- Job: carries the rear end of a motor tube on the base of a needle-aiming robot, covers the motor's tail and leads its cable down into the base.
- Datum: the motor's axis, at the tube's rear face; "back" is away from the tube.
- Tube: flange 24.4 mm wide with a round top. Two M2 screws, 10.1 either side of the axis and 10.1 below it, reach 5.5 back. A centring sleeve, 20.96 outside, reaches 4 back.
- Motor: 16 across to 13.5 back, then a 12 mm brake to 19.5. A 0.9 mm lead winds round the motor.
- Base: flat, 13 below the axis, ending 22 back. It has a window 19.08 × 11.68, corner radius 3.74, 2.2 deep, centred 13.8 back. A plug 9 × 3 must pass down through it. A plinth 1.6 high stands along one side of the block, 12.2 from the axis, from 0.5 to 18.5 back.
- Load: 0.8 N m about the motor's axis.
- Wiped with disinfectant; X-rays should pass.
- 150 a year.

The block has to centre the tube, clear the motor and stand firmly on a flat base. I mill it from PPSU, which X-rays pass and which bears disinfectant.

Its outline repeats the flange: 24.4 wide, round on top, 22 long. A 21 mm bore, 4 deep, takes the sleeve. Behind it a 20.5 bore runs to 20 mm, leaving 2.25 round the motor for the lead and 0.5 behind the brake. The back wall is 2 mm. The back edges, except at the sole, are rounded at 3.5, which leaves about 1.3 at the bore's corner.

Underneath, a spigot 19 × 11.6 and 2 high drops into the base's window and places the block, which is then bonded. The spigot has only 0.04 of play each way and the plinth leaves no gap, so the block's sides, drawn 12.2 from the spigot's middle, are milled to 12.1 ±0.05 from it. That leaves 0.05 to 0.15 beside the plinth. Through it a 16 × 8.6 opening leads up into the bore. The 0.8 N m puts about 0.5 MPa on the bond's edge. The M2 threads are 7.2 deep in the two solid lower corners and end short of the opening.

The part in build123d (millimetres):

```python
"""Motor block. z runs back along the motor's axis from the tube's rear face at z = 0; y is up."""

from build123d import *

MOTOR_Z = 24
RIM_R = 73.5
BASE_T = 11
CORNER_R = 3.5
HOUSING_D, BLOCK_Y = 24.4, 51.5         # each motor block is bored by itself and bonded onto the rim
DUCT_R = 2.2
LEAD_WINDOW, LEAD_Y, BLOCK_SPIGOT = (16, 8.6), 65.3, (1.5, 2)       # under each motor's tail; the wall and height of the spigot round it
WINDOW_H = 10                           # from the spigot's end up into the block's bore
M2 = 2
FLANGE_TAP_L = 7.2
FLANGE_SCREWS = [(side * 10.1, -10.1) for side in (-1, 1)]
TUBE_BORE = 21
SLEEVE_IN = 4
TAIL_BORE = 20.5
TAIL_DEPTH = 20
UP = (Align.CENTER, Align.CENTER, Align.MIN)


def section_of(points):
    """The half section of a round piece, from (radius, z) corners."""
    with BuildSketch(Plane.XZ) as section:
        Polygon(*points, align=None)
    return section.sketch


def drilled(d, depth):
    """The half section of a blind hole that runs down from z = 0 and ends in the drill's point."""
    return section_of([(0, 0), (0, -depth - 0.3 * d), (d / 2, -depth), (d / 2, 0)])


def window_outline(grow=0.0):
    """The way of a drive's leads, from its motor block down into the duct."""
    with BuildSketch() as outline:
        RectangleRounded(LEAD_WINDOW[0] + 2 * grow, LEAD_WINDOW[1] + 2 * grow, DUCT_R + grow)
    return outline.sketch


def housing_outline(below):
    """The round-topped section of a motor block and of the tube's flange."""
    with BuildSketch() as outline:
        Circle(HOUSING_D / 2)
        Rectangle(HOUSING_D, below, align=(Align.CENTER, Align.MAX))
    return outline.sketch


BLOCK_L, BLOCK_SOLE = RIM_R - BLOCK_Y, MOTOR_Z - BASE_T

wall, height = BLOCK_SPIGOT
underside = Plane.XZ.offset(BLOCK_SOLE).shift_origin((0, -BLOCK_SOLE, LEAD_Y - BLOCK_Y))
with BuildPart() as block:
    extrude(housing_outline(BLOCK_SOLE), BLOCK_L)
    fillet(block.faces().sort_by(Axis.Z)[-1].edges().sort_by(Axis.Y)[1:], CORNER_R)
    # seat of the pilot sleeve, room for the motor's tail, spigot and way of the leads
    Cylinder(TUBE_BORE / 2, SLEEVE_IN, align=UP, mode=Mode.SUBTRACT)
    Cylinder(TAIL_BORE / 2, TAIL_DEPTH, align=UP, mode=Mode.SUBTRACT)
    extrude(underside * window_outline(wall), height)
    extrude(underside.offset(height) * window_outline(), -WINDOW_H, mode=Mode.SUBTRACT)
    with Locations(*[Pos(*p) * Rot(180, 0, 0) for p in FLANGE_SCREWS]):
        add(revolve(drilled(M2, FLANGE_TAP_L), mode=Mode.PRIVATE), mode=Mode.SUBTRACT)

result = block.part
```
